A servo reads its output angle from a small rotary sensor. This part joins the sensor's shaft to the output gear. Depths are from the closed end of the gear's socket.

- Socket: D-shaped, radius 2.3 mm with a flat 1.8 from the axis; open at 2.6. A bearing begins at 2.8.
- Sensor shaft: Ø3.0, with a flat 1.0 from the axis along its last 2.7 mm. Its tip stands at 0.2.
- No free play between shaft and gear, and only one possible position.
- It stays in the gear. The shaft must push in and pull out by hand when the gearbox is serviced, without harming the sensor.
- It carries only the sensor's own friction, through ±90°, from −10 to +60 °C.
- 5,000 are needed each year.

No play and a light push pull against each other. A bore tight all round would grip hard and vary with every shot.

So the bore is a D that clears the shaft by 0.08 mm as moulded and about 0.05 in the gear, and only four small ribs touch it: two on the flat and two on the round side opposite. In the gear, each overlaps the shaft by about 0.02. Each is 1.5 mm long, with a cone at its foot to lead the shaft in. Ribs that small yield easily, and the two on the flat take out the rotary play.

The outside is also a D, 0.03 oversize all round, so the coupler stays in the gear when the shaft is pulled. But the steel socket squeezes the coupler by that 0.03, and the bore closes by about as much. Ribs moulded with an overlap of 0.02 would therefore overlap the shaft by 0.05 in the gear, two and a half times the grip meant for a light push. So the ribs are set back by 0.03: they clear the shaft by 0.01 as moulded and overlap it by 0.02 in the gear. The two flats line up, which leaves one position. The length of 2.5 mm keeps it inside the socket and 0.3 clear of the bearing. Acetal springs back and slides well, and moulding makes ribs this fine in one step.

The model, in CadQuery:

```python
"""Pot coupler. z = 0 is the end where the shaft enters, 2.5 deep in the gear's socket; the top lies at the socket's closed end. Pressed into the output gear along its axis. Only four ribs grip the flatted shaft, so that a light push fits it, one way only. They clear it as moulded, and grip it once the gear's socket has squeezed the coupler"""

from math import cos, radians, sin, sqrt
import cadquery as cq

LEAD_IN = 0.3
COUPLER_L = 2.5
COUPLER_WALL = 0.8
COUPLER_PRESS = 0.06
GRIP_R, GRIP_L, GRIP_PRESS, GRIP_GAP, GRIP_X, GRIP_ANGLE = 0.25, 1.5, 0.04, 0.16, 0.65, 40  # ribs in the coupler's bore
POT_SHAFT_D = 3
POT_FLAT = 1


def polar(r, angle):
    return r * cos(angle), r * sin(angle)


def d_shape(grow=0):
    """The section of the potentiometer's flatted shaft, larger by so much all round"""
    r, flat = POT_SHAFT_D / 2 + grow, POT_FLAT + grow
    x = sqrt(r**2 - flat**2)
    return cq.Workplane("XY").moveTo(-x, flat).threePointArc((0, -r), (x, flat)).close()


stand = GRIP_R + (COUPLER_PRESS - GRIP_PRESS) / 2  # set back by what the socket's squeeze closes the bore, so GRIP_PRESS holds in the gear
on_flat = [(side * GRIP_X, POT_FLAT + stand) for side in (1, -1)]
on_round = [polar(POT_SHAFT_D / 2 + stand, radians(side * GRIP_ANGLE - 90)) for side in (1, -1)]

coupler = (
    d_shape(COUPLER_WALL + COUPLER_PRESS / 2)
    .extrude(COUPLER_L)
    .faces(">Z")
    .edges()
    .chamfer(LEAD_IN)
    .cut(d_shape(GRIP_GAP / 2).extrude(COUPLER_L))
)
bore_edges = coupler.faces("<Z").val().innerWires()[0].Edges()
coupler = coupler.newObject(bore_edges).chamfer(LEAD_IN)

rib = (
    cq.Workplane("XZ")
    .polyline([(0, -2 * GRIP_R), (GRIP_R, 0), (GRIP_R, GRIP_L), (0, GRIP_L)])
    .close()
    .revolve(360, (0, 0), (0, 1))
)
for x, y in on_flat + on_round:
    coupler = coupler.union(rib.translate((x, y, COUPLER_L - GRIP_L)))

result = coupler
```
